Two flat steel arms cross in a pair of hose pliers, and this piece is the hinge between them. It also carries the return spring.

- Stack, from the head side: spring coil, 11.6 mm inside diameter and 5 mm tall; first arm, 4 mm; second arm, 4 mm.
- The first arm turns freely, with no more than 0.25 mm of axial play. The second is fixed to the hinge.
- The coil must not be pinched or slip off.
- The holes in the arms will be cut to suit.
- Load: 1,200 N between the arms, across the axis.
- Goes in from one side as the last piece, and must never work loose.
- Oil, coolant and damp; 50,000 a year.

A rivet whose far end is spun over cannot work loose as a screw can. Under the 15 mm domed head, an 11 mm collar 6.4 mm long gives the coil a seat with height to spare. The collar's underside holds the first arm down.

That arm turns on a 7 mm shoulder 4.2 mm long, so a 4 mm arm keeps 0.2 mm of play however hard the tail is set. The second arm is clamped between this shoulder and the spun tail, on a 5.5 mm shank.

The shank is weakest where it meets the shoulder. There 1,200 N acts about 2.2 mm away: 1,200 × 2.2 / 16.3 mm³ = 160 MPa, which low-carbon steel carries. Cold-heading wire (C10C) forms the steps without cutting and is soft enough to spin. Zinc plating keeps off rust.

The part in FreeCAD (millimetres):

```python
"""Pivot rivet."""

import math
import FreeCAD as App
import Part
from FreeCAD import Vector

arm_t = 4
arm_gap = 0.2
set_ratio, set_h = 1.5, 2  # spun tails
collar_d, collar_h = 11, 6.4  # holds the upper arm down and carries the spring's coil
pivot_rivet = dict(
    head_d=15,
    head_h=2.8,
    steps=[(collar_d, collar_h), (7, arm_t + arm_gap), (5.5, arm_t)],
)
head_rim = 0.4


def shank(steps):
    points, z = [], 0
    for d, length in steps:
        points += [Vector(d / 2, 0, z), Vector(d / 2, 0, z - length)]
        z -= length
    return points


def rivet(head_d, head_h, steps):
    """Domed rivet that hangs from z = 0, with its tail spun over."""
    points = [Vector(head_d / 2, 0, head_rim), Vector(head_d / 2, 0, 0), *shank(steps)]
    r, z = set_ratio * points[-1].x, points[-1].z
    dome_h = head_h - head_rim
    dome_r = ((head_d / 2) ** 2 + dome_h**2) / (2 * dome_h)
    dome_mid = Vector(head_d / 4, 0, head_h - dome_r + math.sqrt(dome_r**2 - (head_d / 4) ** 2))
    top = Vector(0, 0, head_h)
    dome = Part.Arc(top, dome_mid, points[0]).toShape()
    outline = Part.makePolygon(
        [*points, Vector(r, 0, z), Vector(r, 0, z - set_h), Vector(0, 0, z - set_h), top]
    )
    profile = Part.Face(Part.Wire([dome, *outline.Edges]))
    body = profile.revolve(Vector(0, 0, 0), Vector(0, 0, 1), 360)
    tail_end = min(body.Faces, key=lambda face: face.CenterOfMass.z)
    return body.makeFillet(0.75 * set_h, tail_end.Edges)


result = rivet(**pivot_rivet)
Part.show(result)
```
